An upright antenna wire in a toy has to turn with a horizontal shaft below it, at the same speed, about once a second. The driver is a nylon gear with 20 teeth of module 0.3 and a tip radius of 3.42 mm; its teeth lie between 2.65 and 3.95 mm from the wire's axis. The wire is 1.5 mm in diameter, knurled, and its foot stands on the shaft, 1.35 mm above the shaft's axis. A fixed steel bridge, through which the wire passes, has its underside 10.4 mm above that axis. The wire must not lift out when someone pulls the antenna. A hand that holds the antenna brings 8.6 N mm on the teeth. Yearly need: 50,000, with no access for oil once closed.

Equal speed means 20 teeth, pointing down from a disc. I place them just outside the 3.0 mm pitch circle, at 3.1 to 3.6 mm radius, where the gaps are wider and clear the driver's tips. They are 0.6 mm high, and the disc's underside clears the driver's tips by 0.15 mm.

The part is moulded in acetal, which runs dry against nylon. The mould parts at the root of the teeth, so both sides draw straight. The disc is 7.4 mm across and 0.9 mm thick.

A 3.2 mm hub rises to 0.1 mm below the bridge. It keeps the wire down, and gives a long 1.45 mm bore to press on the knurl. It tapers by 0.6 degrees for release, with a 0.3 mm fillet at its foot.

A held antenna puts 8.6 / 3.35 = 2.6 N on the teeth. If one tooth takes it all at its tip, that is 2.6 × 0.6 / 0.0208 = 75 MPa at the root, more than acetal's yield of some 65 MPa. A held antenna may strip it, so this case must be tested.

The part in CadQuery (millimetres):

```python
"""Crown wheel. z = 0 is the disc's underside, 3.57 above the shaft's axis. Its teeth hang below that; its hub reaches up to 0.1 below the bridge, and keeps the antenna down."""

import cadquery as cq
from math import sqrt

KNURL_BORE = 1.45  # what is pressed on a knurled pin
FLOAT = 0.1  # end play at a shoulder
MODULE = 0.3
SHIFT = 0.4
MAIN_TEETH = 56
CRANK_TEETH = 10
IDLER_TEETH = 20
CROWN_TEETH = 20
MESH_IN = 0.06  # arbor and crankshaft stand closer by about the play of their pivots
PLATE_T = 0.4
MOTOR_TOP = 52.0
CRANK = (0, 21.0)
ARBOR_Y = 3.3
ARBOR = (ARBOR_Y, CRANK[1] + sqrt((MODULE * (MAIN_TEETH + CRANK_TEETH) / 2 - MESH_IN) ** 2 - ARBOR_Y**2))
SHOULDER = (0, ARBOR[1] + sqrt((MODULE * (MAIN_TEETH + IDLER_TEETH) / 2) ** 2 - ARBOR_Y**2))
CROWN_T = 0.9
CROWN_HUB = 3.2
CROWN_IN, CROWN_OUT = 3.1, 3.6  # the crown's teeth stand outside its pitch circle, where the idler's tips clear them

CROWN_Z = SHOULDER[1] + MODULE * (IDLER_TEETH / 2 + SHIFT + 1.5)

hub = cq.Workplane("XY").circle(CROWN_HUB / 2).extrude(MOTOR_TOP - PLATE_T - FLOAT - CROWN_Z, taper=0.6)

crown = (
    cq.Workplane("XY")
    .circle(CROWN_OUT + 0.1)
    .extrude(CROWN_T)
    .union(hub)
    .edges(
        cq.selectors.BoxSelector(
            (-CROWN_HUB, -CROWN_HUB, CROWN_T - 0.1), (CROWN_HUB, CROWN_HUB, CROWN_T + 0.1), boundingbox=True
        )
    )
    .fillet(0.3)
    .cut(cq.Workplane("XY").circle(KNURL_BORE / 2).extrude(MOTOR_TOP))
)

tooth = (
    cq.Workplane("YZ")
    .workplane(offset=CROWN_IN)
    .polyline([(-0.25, 0), (-0.08, -2 * MODULE), (0.08, -2 * MODULE), (0.25, 0)])
    .close()
    .extrude(CROWN_OUT - CROWN_IN)
)
for i in range(CROWN_TEETH):
    crown = crown.union(tooth.rotate((0, 0, 0), (0, 0, 1), i * 360 / CROWN_TEETH))

result = crown
```
